This is the outward half of a toy robot's right arm, from the shoulder to a ring-shaped claw that holds a 20 g card; sizes are from the shoulder axis and the arm's seam plane. The claw's ring, 35.6 mm outside and 16.6 mm inside, is centred 27.5 mm forward and 38.5 mm down, and a separate jaw forms 124° of its upper side, in a gap of 127°, and opens 30° about a pivot 14.5 mm forward and 23.5 mm down. The jaw's tongue is a disc 16.8 mm across and 7.6 mm thick, with a 3.2 mm web on the seam plane, a 5.8 mm bore and a tail reaching 11.4 mm from the pivot; a rubber ring of 5.5 mm bore and 1.5 mm cord lies on the web's outward side to give friction. The inner half sends in two tapping screws, 2.6 mm thick, each reaching 6 mm into this part, one on the shoulder axis and one on the pivot, where the inner half ends 1.65 mm from the seam plane. A child may twist the jaw with 0.34 N m; 60,000 a year.

The jaw needs a bearing, friction and a stop, and all three can point at the seam. So this half is one ABS moulding that opens straight, with 2 mm walls.

The jaw turns on a 5.5 mm post, with 0.15 mm of play all round. The post runs 1.65 mm past the seam plane and meets the inner half there. The screw therefore clamps the post and leaves the jaw free. Behind the post a shoulder stands 2.77 mm from the seam plane. The rubber ring pushes the web against the inner half, which leaves the ring 2.77 + 1.65 - 3.2 = 1.22 mm instead of 1.5 mm, and the squeeze gives the friction.

A recess 17.5 mm across and 4 mm deep clears the tongue. At 30° the jaw's tail meets the end of a rib about 10.3 mm from the pivot, with 0.34 / 0.0103 = 33 N. The rib is loaded along its length.

A second boss takes the shoulder screw. Near the tip of the fixed jaw, where no screw reaches, a 2.4 mm peg locates the inner half. A lip round the seam aligns the rest.

The part in CadQuery (millimetres):

```python
"""Right arm outer."""

import math
import cadquery as cq

WALL = 2
DRAFT = 1
RIB_DRAFT = 0.6
WINDOW_DRAFT = 3
SHOULDER_R, SHOULDER_OUT = 17.3, 12.3
CAP_PROUD, CAP_FROM, CAP_ARC = 0.7, 50, 125  # the armour cap on top of the shoulder
DISC_R, SLOT_W = 7, 1.4  # imitation screw head on the shoulder
ELBOW_AT, ELBOW_BEND, ELBOW_R, ELBOW_RIBS = (16.5, -18), 17, 8.3, (202, 220)
CLAW_AT, CLAW_R, CLAW_BORE, CLAW_HALF = (27.5, -38.5), 17.8, 8.3, 10
CLAW_TIP, CLAW_ROOT = 4, 131  # degrees round the ring
TIP_ROUND, CHEEK_RINGS = 0.8, (2.1, 4.2)
PIVOT_AT, PIVOT_R, PIVOT_HALF, TONGUE_HALF = (14.5, -23.5), 8.5, 10.5, 4
PLAY = 0.25  # between mouldings that move on each other
LIP = 1
LIP_H = 1.3
PAST = 2  # how far the room of a shell reaches past its seam
PILOT_D = 2.15
BOSS_D = 5.4
POST_D, WEB_HALF, JAW_RING, JAW_OPENS = 5.5, 1.6, 1.5, 30
TAIL_AT = 222
TAIL_R = 11.4
JAW_SQUEEZE = 0.33


def slope(degrees):
    return math.tan(math.radians(degrees))


def polar(radius, degrees, about=(0, 0)):
    return about[0] + radius * math.cos(math.radians(degrees)), about[1] + radius * math.sin(math.radians(degrees))


def outline(workplane, corners):
    """A closed wire through the corners, each rounded by its radius."""
    ends = []
    for before, corner, after in zip([corners[-1], *corners], corners, [*corners[1:], corners[0]]):
        here = cq.Vector(*corner[:2])
        back, on = (cq.Vector(*before[:2]) - here).normalized(), (cq.Vector(*after[:2]) - here).normalized()
        radius = corner[2] if len(corner) > 2 else 0
        if radius:
            half = math.acos(max(-1, back.dot(on))) / 2
            leg = radius / math.tan(half)
            points = (here + back * leg, here + (back + on).normalized() * (radius / math.sin(half) - radius), here + on * leg)
        else:
            points = (here,)
        ends.append([(p.x, p.y) for p in points])
    wire = workplane.moveTo(*ends[0][-1])
    for end in [*ends[1:], ends[0]]:
        wire = wire.lineTo(*end[0])
        if len(end) > 1:
            wire = wire.threePointArc(end[1], end[2])
    return wire.close()


def grown(corners, by):
    """The same outline, larger all round."""
    way = 1 if sum(a[0] * b[1] - a[1] * b[0] for a, b in zip(corners, [*corners[1:], corners[0]])) > 0 else -1
    out = []
    for before, corner, after in zip([corners[-1], *corners], corners, [*corners[1:], corners[0]]):
        here = cq.Vector(*corner[:2])
        into, on = (here - cq.Vector(*before[:2])).normalized(), (cq.Vector(*after[:2]) - here).normalized()
        shift = cq.Vector(into.y + on.y, -into.x - on.x) * (way * by / (1 + into.dot(on)))
        radius = max(corner[2] + by * math.copysign(1, way * into.cross(on).z), 0.3) if len(corner) > 2 and corner[2] else 0
        out.append((corner[0] + shift.x, corner[1] + shift.y, radius))
    return out


def oblong(x0, x1, y0, y1):
    return [(x0, y0), (x1, y0), (x1, y1), (x0, y1)]


def prism(corners, z0, z1, draft=0):
    """The outline stands at z0 and widens toward z1 by the draft."""
    wide = grown(corners, abs(z1 - z0) * slope(draft))
    return outline(cq.Workplane("XY", origin=(0, 0, z1)), wide).extrude(z0 - z1, taper=draft)


def peg(x, y, z0, z1, d, draft):
    """A round boss, pin or hole of diameter d at z0, which widens toward z1 by the draft."""
    length = abs(z1 - z0)
    return cq.Workplane(obj=cq.Solid.makeCone(d / 2, d / 2 + length * slope(draft), length, cq.Vector(x, y, z0), cq.Vector(0, 0, z1 - z0)))


def turned(profile, start=0, arc=360):
    """A profile of (radius, z) revolved about z."""
    return outline(cq.Workplane("XZ"), profile).revolve(arc, (0, 0, 0), (0, 1, 0)).rotate((0, 0, 0), (0, 0, 1), start)


def deeper(solid, z=0):
    return solid.intersect(cq.Workplane("XY").box(200, 200, 50, centered=(True, True, False)).translate((0, 0, z)))


def seam_band(skin, outside, inside, z0, z1):
    """A band that follows the seam of a half body, from so far inside its outline to so far."""
    rim = skin.faces("<Z").val().outerWire()
    outer, inner = (rim.offset2D(-by)[0] for by in (outside, inside))
    band = cq.Solid.extrudeLinear(outer, [inner], cq.Vector(0, 0, z1 - z0))
    return cq.Workplane(obj=band).translate((0, 0, z0))


def tongue(skin):
    return seam_band(skin, LIP, WALL + 0.5, -LIP_H, 0.2)


def boss(x, y, z0, z1):
    return peg(x, y, z0, z1, BOSS_D, RIB_DRAFT)


def pilot(x, y, z0, z1):
    """The hole in which a tapping screw cuts its thread, with a lead-in."""
    depth = z1 - z0
    return turned([(0, -1), (PILOT_D / 2 + 0.4, -1), (PILOT_D / 2 + 0.4, 0), (PILOT_D / 2, 0.5), (PILOT_D / 2 - depth * slope(RIB_DRAFT), depth), (0, depth)]).translate((x, y, z0))


def slotted_disc(z):
    """What is cut away to leave an imitation screw head under the level z."""
    ring = turned([(0, z + 3), (0, z - 0.1), (DISC_R / 2, z - 0.1, 8), (DISC_R - 1.1, z - 1), (DISC_R - 0.4, z - 1), (DISC_R, z), (DISC_R + 0.5, z + 3)])
    return [ring, prism(oblong(-DISC_R + 0.8, DISC_R - 0.8, -SLOT_W / 2, SLOT_W / 2), z - 1.2, z + 1, 5)]


def shoulder_profile():
    return [(0, -6), (SHOULDER_R + 0.45, -6), (SHOULDER_R - 0.8, 7.5, 4.5), (9, SHOULDER_OUT, 8), (0, SHOULDER_OUT)]


def claw_profile():
    return [(CLAW_BORE - 0.3, -6), (CLAW_R + 0.45, -6), (CLAW_R - 0.8, CLAW_HALF, 3.2), (CLAW_BORE + 0.5, CLAW_HALF, 2)]


def jaw_sector():
    """The part of the claw's ring that moves."""
    return [CLAW_AT, *(polar(30, angle, CLAW_AT) for angle in (CLAW_TIP, (CLAW_TIP + CLAW_ROOT) / 2, CLAW_ROOT))]


def tip_edges(body):
    """The rim of the face on which the two jaws meet."""
    middle = (*polar((CLAW_R + CLAW_BORE) / 2, CLAW_TIP, CLAW_AT), CLAW_HALF / 2)
    return body.faces(cq.selectors.NearestToPointSelector(middle)).edges().filter(lambda edge: edge.Center().z > 0.1)


def arm_body(wall=0):
    """Half of an arm: shoulder, elbow and the fixed jaw of the claw; or the room inside."""
    profile = grown(shoulder_profile(), -wall)
    shoulder = turned([(0, *profile[0][1:]), *profile[1:-1], (0, *profile[-1][1:])], 90)
    elbow = (
        cq.Workplane(cq.Plane(origin=(*ELBOW_AT, 0), xDir=(*polar(1, 140), 0), normal=(*polar(1, 50), 0)))
        .moveTo(ELBOW_BEND, 0)
        .circle(ELBOW_R - wall)
        .revolve(122, (0, 0, 0), (0, 1, 0))
    )
    claw = (
        turned(grown(claw_profile(), -wall), 60)
        .translate((*CLAW_AT, 0))
        .cut(prism(grown(jaw_sector(), wall), 0, 12, DRAFT))
        .cut(prism(grown(jaw_sector(), wall), 0, -6))
    )
    pivot = turned([(0, -4), (PIVOT_R + 0.15 - wall, -4), (PIVOT_R - 0.2 - wall, PIVOT_HALF - wall, 0.5 if wall else 1.5), (0, PIVOT_HALF - wall)]).translate((*PIVOT_AT, 0))
    return deeper(shoulder.union(elbow).union(claw).union(pivot), -PAST if wall else 0)


def arm_skin():
    arm = tip_edges(arm_body()).fillet(TIP_ROUND)
    cap = [(r + CAP_PROUD, z + CAP_PROUD * (z > 0), *rest) for r, z, *rest in shoulder_profile()[1:3]]
    arm = arm.union(deeper(turned([(15, -4), *cap, (11, SHOULDER_OUT - 0.6), (10, 8)], CAP_FROM, CAP_ARC)))
    for angle in ELBOW_RIBS:
        rib = (
            cq.Workplane(cq.Plane(origin=(*polar(ELBOW_BEND, angle, ELBOW_AT), 0), xDir=(*polar(1, angle), 0), normal=(0, 0, 1)))
            .moveTo(ELBOW_R - 0.5, 0)
            .circle(1.7)
            .revolve(180, (0, 0, 0), (0, -1, 0))
        )
        arm = arm.union(rib)
    for tool in slotted_disc(SHOULDER_OUT):
        arm = arm.cut(tool)
    for r in CHEEK_RINGS:
        arm = arm.cut(turned([(r - 0.55, 0.1), (r - 0.25, -0.3), (r + 0.25, -0.3), (r + 0.55, 0.1)]).translate((*PIVOT_AT, PIVOT_HALF)))
    return arm


CLAW_PEG = polar((CLAW_R + CLAW_BORE) / 2, CLAW_TIP - 30, CLAW_AT)


def jaw_stop():
    """A rib from the claw's ring, whose end the jaw's tail meets."""
    rib = prism(oblong(TAIL_R - 2, TAIL_R - 0.2, 0.03, 8.5), 0, 12, RIB_DRAFT)
    return rib.rotate((0, 0, 0), (0, 0, 1), TAIL_AT + JAW_OPENS).translate((*PIVOT_AT, 0))


def tongue_room():
    return peg(*PIVOT_AT, TONGUE_HALF, -3, 2 * (PIVOT_R + PLAY), WINDOW_DRAFT)


def make_right_arm_outer():
    squeezed = WEB_HALF + JAW_RING - JAW_SQUEEZE
    room = (
        arm_body(WALL)
        .cut(boss(0, 0, 0, 14))
        .cut(peg(*CLAW_PEG, 0, 12, 2.6, RIB_DRAFT))
        .cut(jaw_stop())
    )
    # the jaw's post
    post = turned([(0, -WEB_HALF - 0.05), (POST_D / 2 - 0.3, -WEB_HALF - 0.05), (POST_D / 2, -WEB_HALF + 0.3), (POST_D / 2, squeezed), (4.3, squeezed), (4.4, PIVOT_HALF - 1), (0, PIVOT_HALF - 1)])
    claw_pin = turned([(0, 1), (1.2, 1), (1.2, -2.1), (0.9, -2.5), (0, -2.5)])
    return (
        arm_skin()
        .union(tongue(arm_body()))
        .cut(room)
        .cut(tongue_room())
        .union(post.translate((*PIVOT_AT, 0)))
        .union(claw_pin.translate((*CLAW_PEG, 0)))
        .cut(pilot(0, 0, 0, 9.5))
        .cut(pilot(*PIVOT_AT, -WEB_HALF - 0.05, PIVOT_HALF - WALL))
    )


result = make_right_arm_outer()
```
